Wanted: the case that holds a drone's packed parachute upright until it is fired. Heights count from its foot.

It stands in a cup of 108.35 mm bore, which is widened to 110.75 mm up to a height of 19 mm, as a drained well. The ejector's base, 105.75 mm across and 14 mm high, is bonded inside the foot. The pack above it is 105 mm across up to 220 mm, then narrows and reaches into the hollow cap, to 244 mm. A push-in cap closes the top at 243 mm with an O-ring, 100 x 3, in a groove of 100.6 mm diameter that lies 4 mm below the rim.

Two bridle cords, 2.5 mm thick, leave on opposite sides at 232 mm. They must come free upward with the canopy; rubber fillers close whatever is left open there. The opening shock goes elsewhere.

Rain that gets in must run out above the ejector's base, into the cup. It lives outdoors, -20 to 45 degrees C. Yearly need: 100.

The ejector's base needs more than 105.75 mm inside and the cup allows less than 108.35 outside. That leaves 1.3 mm a side for the wall, the glue and the play in the cup, so the wall can only be about 1 mm. Phenolic laminate tube, 107.95 mm across with that wall, is stiff enough at this thickness, glues well to the ejector and is sawn from stock to 243 mm.

Its 105.95 mm bore squeezes the cap's O-ring by 11%, light enough for the ejector to push the cap off. A 0.5 mm chamfer inside the rim leads the ring in, and the bore stays unpainted where it slides.

Two slots 4 mm wide run down from the rim to just below 232 mm. Being open at the top, they let the cords leave with the canopy; plain holes would trap them. Two 4 mm drains sit with their lower edge at 14 mm, level with the top of the ejector's base, so no water stands on it.

The model, in CadQuery:

```python
"""Parachute tube. Along x. The bridle's two slots are open at the rim, so that the cords leave with the canopy."""

import cadquery as cq

CHUTE_D = 107.95
CHUTE_WALL = 1
CHUTE_L = 243
EJECTOR_BASE = 14


def tube(d, wall, length):
    return cq.Workplane("YZ").circle(d / 2).circle(d / 2 - wall).extrude(length)


BRIDLE_SLOT = 3.969
BRIDLE_AT = CHUTE_L - 11
CHUTE_LEAD = 0.5
CHUTE_DRAIN_D = 4
CHUTE_DRAIN_AT = EJECTOR_BASE + CHUTE_DRAIN_D / 2

case = (
    tube(CHUTE_D, CHUTE_WALL, CHUTE_L)
    .faces(">X")
    .edges(cq.selectors.RadiusNthSelector(0))
    .chamfer(CHUTE_LEAD)
)

bridle_slots = (
    cq.Workplane("XY")
    .center(CHUTE_L, 0)
    .slot2D(2 * (CHUTE_L - BRIDLE_AT) + BRIDLE_SLOT, BRIDLE_SLOT)
    .extrude(CHUTE_D, both=True)
)

# two drains, level with the ejector's base, open into the cup's well
drains = (
    cq.Workplane("XY")
    .center(CHUTE_DRAIN_AT, 0)
    .circle(CHUTE_DRAIN_D / 2)
    .extrude(CHUTE_D, both=True)
)

result = case.cut(bridle_slots).cut(drains)
```
